In the third stage of a servo's gear train, this wheel takes 0.61 N m at stall from a pinion of 12 teeth, module 0.3, 20 degrees, profile shift +0.4, at 8.4 mm centres, for a reduction of 3.67. It is fixed to the end of the next pinion, which has 13 teeth of module 0.4 and shift +0.4, turned down to 5.6 mm over the tips for 2 mm. Other gears end 0.25 mm below that 2 mm length, and a shaft collar 6.5 mm across stands 10.2 mm from the wheel's axis. The train is greased, and 50,000 wheels are needed a year.

The reduction asks for 44 teeth. With a shift of -0.4 to match the pinion, the wheel measures 13.56 mm over the tips and passes the collar with 0.17 mm to spare.

The tooth force is 610 / 6.6 = 92 N. On a 2 mm face the root sees about 510 MPa, too much for brass, so the wheel is 16MnCr5, hobbed soft and then case-hardened.

It is a plain disc as thick as the pinion's end is long, which keeps the 0.25 mm gap below. The hole is broached to the pinion's own tooth form, with 0.02 mm of press on the tips. Thirteen teeth then carry the torque without a key, and 3.3 mm of steel is left between the hole and the wheel's tooth roots.

The part in build123d (millimetres):

```python
"""Third wheel."""

from collections import namedtuple
from math import acos, ceil, cos, degrees, pi, radians, sin, tan
from build123d import *

Gear = namedtuple("Gear", "module teeth shift")
THIRD_WHEEL = Gear(0.3, 44, -0.4)
THIRD_PINION = Gear(0.4, 13, 0.4)
PRESSURE_ANGLE = 20
BACKLASH = 0.015
FIRST_Z = 16.4
FIRST_H = 2.4
THIRD_FACE, GEARS_TOP = 2, 24.65
SHIM_T = 0.15
FLOAT = 0.025
THIRD_Z = FIRST_Z + FIRST_H + SHIM_T + 2 * FLOAT
Pinion = namedtuple("Pinion", "gear length stub_d stub_length")
THIRD = Pinion(THIRD_PINION, GEARS_TOP - THIRD_Z, 5.6, THIRD_FACE)
STUB_PRESS = 0.02


def polar(r, angle):
    return r * cos(angle), r * sin(angle)


def level(z):
    return Plane.XY.offset(z)


def turned(profile):
    """The solid that an outline of (diameter, z) points sweeps about the z axis."""
    with BuildPart(mode=Mode.PRIVATE) as body:
        with BuildSketch(Plane.XZ):
            Polygon(*[(d / 2, z) for d, z in profile], align=None)
        revolve(axis=Axis.Z)
    return body.part


def tip_d(gear):
    return gear.module * (gear.teeth + 2 + 2 * gear.shift)


def root_d(gear):
    return gear.module * (gear.teeth - 2.5 + 2 * gear.shift)


def tooth_gaps(gear):
    """The gaps between involute teeth; one tooth lies on +x."""
    angle, pitch = radians(PRESSURE_ANGLE), pi / gear.teeth
    base, root, tip = gear.module * gear.teeth / 2 * cos(angle), root_d(gear) / 2, tip_d(gear) / 2 + 0.01
    involute = lambda a: tan(a) - a
    half_tooth = lambda r: (pi / 2 + 2 * gear.shift * tan(angle) - BACKLASH / gear.module) / gear.teeth + involute(angle) - involute(acos(min(1, base / r)))
    start = max(base, root)
    flank = [polar(r, pitch - half_tooth(r)) for r in (start + (tip - start) * k / 4 for k in range(5))]
    foot = polar(root, pitch - half_tooth(start))
    with BuildSketch(mode=Mode.PRIVATE) as gap:
        with BuildLine():
            Spline(*flank)
            if base > root:
                Line(foot, flank[0])
            Line(flank[-1], (tip + gear.module, 0))
            mirror(about=Plane.XZ)
            ThreePointArc(foot, (root, 0), (foot[0], -foot[1]))
        make_face()
    with BuildSketch(mode=Mode.PRIVATE) as gaps:
        with PolarLocations(0, gear.teeth, start_angle=degrees(pitch)):
            add(gap.sketch)
    return gaps.sketch


def toothed(profile, gear, z0, z1):
    """A turned blank with teeth cut from z0 to z1."""
    with BuildPart(mode=Mode.PRIVATE) as body:
        add(turned(profile))
        with BuildSketch(level(z0)):
            add(tooth_gaps(gear))
        extrude(amount=z1 - z0, mode=Mode.SUBTRACT)
    return body.part


def pilot_d(pinion):
    """The stock drill just over the pinion's root."""
    return ceil(root_d(pinion.gear) * 20 + 0.1) / 20


def stub_hole(pinion):
    """The broached hole that a pinion's stub teeth are pressed into: tight on their tips, and without play on their flanks."""
    with BuildSketch(mode=Mode.PRIVATE) as hole:
        Circle((pinion.stub_d - STUB_PRESS) / 2)
        add(tooth_gaps(pinion.gear), mode=Mode.SUBTRACT)
        Circle(pilot_d(pinion) / 2)
    return hole.sketch


gear = THIRD_WHEEL
face = THIRD_FACE
pinion = THIRD
profile = None

profile = profile or [(0, 0), (tip_d(gear), 0), (tip_d(gear), face), (0, face)]
with BuildPart() as part:
    add(toothed(profile, gear, 0, face))
    with BuildSketch():
        add(stub_hole(pinion))
    extrude(amount=max(z for _, z in profile), mode=Mode.SUBTRACT)

result = part.part
```
